- Function: hold a steady depth of disinfectant over six ultrasonic heads, inside a larger tank.
- Datum: upper face of the tray's floor, on the tank's axis.
- The tray enters through a round mouth of 184 mm; the lid is 133 mm above the datum.
- Heads: 46 mm across, 40 mm tall, with an M4 thread underneath. Keep space between them for liquid.
- Three 12 mm hangers end on the floor at 68 mm radius, at 30°, 150° and 270°, each held by a 4.2 mm tapping screw from below.
- A PVC overflow pipe, 20 mm outside, stands on the axis; its lip is at 60 mm.
- A PVC feed pipe, 10 mm outside, brings 240 l/h from a pump below.
- A float switch with a 10 mm threaded stem hangs under the floor.
- At rest the tray must empty itself within an hour, once the tank's own level is below it.
- Production: 200 a year.

Both pipes are PVC, so a PVC tray lets them be solvent cemented without seals. A round cup vacuum formed from 5 mm sheet has no seams to leak. Its surface is about 2.5 times its opening, so the sheet thins to the 2 mm drawn, on average; a plug pushes it down first, to keep the floor from coming out thin.

The rim is 176 mm across, 4 mm clear of the mouth all round. The tray is 73 mm deep inside, so its rim stands 13 mm above the overflow's lip and the liquid leaves by the pipe.

The heads stand on a 52 mm radius. That leaves 6 mm between neighbours, and their outer edges, at 75 mm, stay on the flat floor inside the corner radius. The hangers use three of the six gaps between heads. Feed pipe, float switch and bleed hole take the other three.

The bleed hole is 1.5 mm. With 60 mm of liquid above it, it passes about 4 l/h, which the pump easily replaces. At rest it drains the 0.9 litres in about half an hour. All holes are drilled in a jig after forming.

The model, in build123d:

```python
"""Mist tray. The origin is at its rim, on the axis; the floor's upper face, the brief's datum, lies at z = -73."""

import math
from build123d import *

def polar(r, angles):
    return [(r * math.cos(math.radians(a)), r * math.sin(math.radians(a))) for a in angles]


CLEAR = {2.9: 3.2, 3: 3.4, 4: 4.5, 4.2: 4.5, 5: 5.5, 6: 6.6, 10: 10.5}
GLUE_GAP = 0.2  # across a cemented seat
DRAFT = 3
TRAY_WALL = 2
TRAY_R = 88
TRAY_H = 75
ATOMIZERS = polar(52, range(0, 360, 60))
HANGERS = polar(68, (30, 150, 270))
(FEED_AT, PROBE_AT, BLEED_AT, WET_LEADS_AT), BLEED_D = polar(68, (90, 210, 330)) + [(0, 68)], 1.5
FEED_D = 10
WEIR_D = 20


def drill(places, d, depth=None):
    with Locations(*places):
        Hole(d / 2, depth)


def cup(r, height, edge, wall=0, past=0, slope=DRAFT):
    """A drafted round body from its rim at z = 0 to its closed end at height; with wall, the room inside it."""
    way, lean = math.copysign(1, height), math.tan(math.radians(slope))
    r, deep = r - wall * math.hypot(1, lean), abs(height) - wall
    with BuildPart() as body:
        with BuildSketch(Plane.XZ) as section:
            Polygon(*[(0, -way * past), (r + past * lean, -way * past), (r - deep * lean, way * deep), (0, way * deep)][::int(way)], align=None)
            fillet(section.vertices().sort_by_distance((r, way * deep))[0], edge - wall)
        revolve(axis=Axis.Z)
    return body.part


def mist_tray_body(wall=0, past=0):
    return cup(TRAY_R, -TRAY_H, 6, wall, past)


PROBE_D = 10
TRAY_HOLES = [(ATOMIZERS + HANGERS, CLEAR[4]), ([FEED_AT], FEED_D + GLUE_GAP), ([PROBE_AT], PROBE_D + GLUE_GAP), ([(0, 0)], WEIR_D + GLUE_GAP), ([BLEED_AT], BLEED_D)]

with BuildPart() as tray:
    add(mist_tray_body())
    add(mist_tray_body(TRAY_WALL, 1), mode=Mode.SUBTRACT)
    for points, d in TRAY_HOLES:
        drill(points, d)

result = tray.part
```
